Two gas rooms in a vacuum pump's head must be sealed from each other and from the air by one gasket, against up to 0.8 bar and in water and ethanol vapour. It lies in a groove of the cover, 4.76 mm wide and 1.6 mm deep, whose centre line is a circle of 90.4 mm diameter with a straight bar across its middle and a 13.2 mm circle round the central screw; the cover closes metal on metal on a flat plate. The cover is lowered by hand with its groove facing down, and is taken off again for cleaning; yearly need: 10,000.

The seal has to follow a ring, a bar and an eye without a joint, so I mould it in one piece. Fluororubber stands both water and ethanol vapour. The mould parts at half the thickness, which keeps flash off the sealing faces.

The section is 3 mm wide and 2 mm thick. In a 1.6 mm groove it is squeezed by 0.4/2 = 20%, and the metal faces stop it there. Rubber keeps its volume when squeezed, so the groove must not be full: 3 × 2 = 6 mm² of rubber lies in 4.76 × 1.6 = 7.6 mm².

A strip that narrow would drop out as the cover is turned over. Fourteen small nibs, 12 on the ring and two on the bar, reach 5.16 mm across and grip the groove's sides with 0.2 mm each. They are only 1.5 mm long, so the rubber they displace can move into the free groove beside them.

The part in CadQuery (millimetres):

```python
"""Head gasket."""

import cadquery as cq

GASKET_R = 45.2
GASKET_EYE_R = 6.6
GASKET_W = 3
GASKET_T = 2
GROOVE_W = 4.76


def gasket_track(width):
    """A ring round both rooms, a bar between them and an eye round the centre screw."""
    ring = (
        cq.Workplane("XY")
        .circle(GASKET_R + width / 2)
        .circle(GASKET_R - width / 2)
        .extrude(GASKET_T)
    )
    bar = cq.Workplane("XY").rect(width, 2 * GASKET_R).extrude(GASKET_T)
    eye = cq.Workplane("XY").circle(GASKET_EYE_R + width / 2).extrude(GASKET_T)
    bore = cq.Workplane("XY").circle(GASKET_EYE_R - width / 2).extrude(GASKET_T)
    return ring.union(bar).union(eye).cut(bore)


track = (
    gasket_track(GASKET_W)
    .edges("|Z")
    .edges(cq.selectors.BoxSelector((-GASKET_W, -GASKET_R, -1), (GASKET_W, GASKET_R, GASKET_T + 1)))
    .fillet(1.5)
)

# nibs grip the groove, so it stays in the cover as that goes on
ring_nibs = (
    cq.Workplane("XY")
    .polarArray(GASKET_R, 15, 360, 12)
    .slot2D(GROOVE_W + 0.4, 1.5)
    .extrude(GASKET_T)
)
bar_nibs = (
    cq.Workplane("XY")
    .pushPoints([(0, -GASKET_R / 2), (0, GASKET_R / 2)])
    .slot2D(GROOVE_W + 0.4, 1.5)
    .extrude(GASKET_T)
)

gasket = track.union(ring_nibs).union(bar_nibs)

result = gasket
```
